A pipetting robot hands each sample, up to 1 mL of watery liquid with particles in it, to an analyzer through this part. The datum is the analyzer inlet's 10 mm wide shoulder. From it rises a male 1/4-28 stub, threaded for 6 mm, with a plain 5.3 mm nose up to 8 mm and a 1.6 mm bore. An O-ring 2.5 x 1.5 mm is available to seal it. The tip comes down upright within 1 mm of the axis, is at most 6.3 mm across, and can reach down to 17 mm. The deck's surface is 81 mm above the datum, and its opening is 74 mm wide at the narrowest. Sixty a year; it is unscrewed by hand for cleaning.

The sample should wait in a small cup right on the inlet and drain without leaving particles behind. I turn the part from 18 mm acetal rod, which water does not swell much and which needs no coating.

A 12 mm bore leaves 2.8 mm round the tip, and its mouth opens to 16 mm to lead in a tip that is off centre. One millilitre stands about 11 mm deep in it, the cone at its bottom included. The bore's floor, at 24 mm, keeps the drill's cone, which slopes to a 2.5 mm passage. The tip's 17 mm limit lies below that, so it can reach the bottom.

Below, a 1/4-28 socket takes the stub. It is 9.15 mm deep, so the part seats on the shoulder with 1.15 mm above the nose and squeezes the 1.5 mm ring by 23 %. The height of 62 mm keeps the mouth below the deck.

The model, in CadQuery:

```python
"""Sample port. The funnel that the tip dips into."""

import math
import cadquery as cq

UNF_D = 6.35
UNF_CORE = 5.5
INLET_NOSE = 8
PORT_RING_GAP = 1.15
PORT_D, PORT_H, PORT_MOUTH, PORT_BORE, PORT_FLOOR, PORT_PASSAGE, PORT_THREAD = 18, 62, 16, 12, 24, 2.5, 7.5


def round_bar(d, length):
    return cq.Workplane("XY").circle(d / 2).extrude(length)


def turned(*outline):
    """A solid of revolution about z through (radius, z)."""
    return cq.Workplane("XZ").polyline(outline).close().revolve(360, (0, 0, 0), (0, 1, 0))


def point_length(d):
    """Length of a twist drill's 118 degree point."""
    return d / 2 / math.tan(math.radians(59))


def drilled(d, top, bottom):
    return turned((0, top), (d / 2, top), (d / 2, bottom), (0, bottom - point_length(d)))


port = (
    round_bar(PORT_D, PORT_H)
    .cut(drilled(PORT_BORE, PORT_H, PORT_FLOOR))
    .faces(">Z")
    .edges(cq.selectors.RadiusNthSelector(0))
    .chamfer((PORT_MOUTH - PORT_BORE) / 2)
    .cut(round_bar(PORT_PASSAGE, PORT_FLOOR))
    .cut(round_bar(UNF_CORE, INLET_NOSE + PORT_RING_GAP))
    .cut(round_bar(UNF_D, PORT_THREAD))
)

result = port
```
